- Closes the open end of a plastic electronics box on a robot's shoulder; a motor controller sits right behind it.
- The box measures 102 × 140 mm outside, with 32 mm corner radii and a flat rim 7 mm wide.
- Datum: the middle of the box. The rim has eight pilot holes for 2.9 mm tapping screws, at (±47.5, ±38) and (±19, ±66.5) mm.
- Liquid sealant goes between rim and cover.
- No load beyond an accidental knock. The box swings with the arm, outdoors, in rain and dust, and people work beside it.
- It comes off whenever the controller is serviced.
- Quantity: four a year.

A flat plate is enough, since the box already has the depth. I cut it by laser from 5052-H32 sheet, which stands the weather, then tumble and paint it. Tumbling breaks the edges, because hands meet this cover at every service.

The plate is 106 × 144 mm with 34 mm corner radii. It overhangs the box by 2 mm all round, which covers the sealant joint and gives an edge to lift by.

The sealant needs even pressure between the screws. The longest free stretch is 76 mm, along the straight sides, and 4 mm of aluminium stays flat over that length. The finished cover weighs about 0.15 kg.

Eight 3.4 mm holes give the 2.9 mm screws 0.5 mm of play, so a box rim that is slightly out of size still lines up.

CAD program (OpenSCAD, mm):

```openscad
// Pod cover.
//
// The origin lies on the shoulder joint's axis, so the middle of the box is at x = 163, y = 25. The face z = 0 lies on the box's rim.

$fn = 96;

CLEAR_3 = 3.4;  // ISO 273 medium
COVER = 4;
COVER_LIP = 2;
POD_INNER = 112;
POD_OUTER = 214;
POD_ASIDE = 25;
POD_WIDE = 140;
POD_RADIUS = 32;
POD_WALL = 7;
POD_MIDDLE = [(POD_INNER + POD_OUTER) / 2, POD_ASIDE];
eps = 0.01;

function pod_spots() =
    let (
        dx = (POD_OUTER - POD_INNER) / 2 - POD_WALL / 2,
        dy = POD_WIDE / 2 - POD_WALL / 2,
        inset = POD_RADIUS - POD_WALL / 2
    )
    [for (a = [-1, 1], b = [-1, 1], p = [[dx, dy - inset], [dx - inset, dy]]) [a * p.x, b * p.y]];

module rounded_rectangle(size, r) {
    offset(r = r)
        square([size.x - 2 * r, size.y - 2 * r], center = true);
}

// Holes that go down from each spot.
module holes(spots, d, depth) {
    for (p = spots)
        translate([p.x, p.y, -eps])
            cylinder(d = d, h = depth + 2 * eps);
}

module cover() {
    translate(POD_MIDDLE)
        difference() {
            linear_extrude(COVER)
                rounded_rectangle(
                    [POD_OUTER - POD_INNER + 2 * COVER_LIP, POD_WIDE + 2 * COVER_LIP],
                    POD_RADIUS + COVER_LIP
                );
            holes(pod_spots(), CLEAR_3, COVER);
        }
}

cover();
```
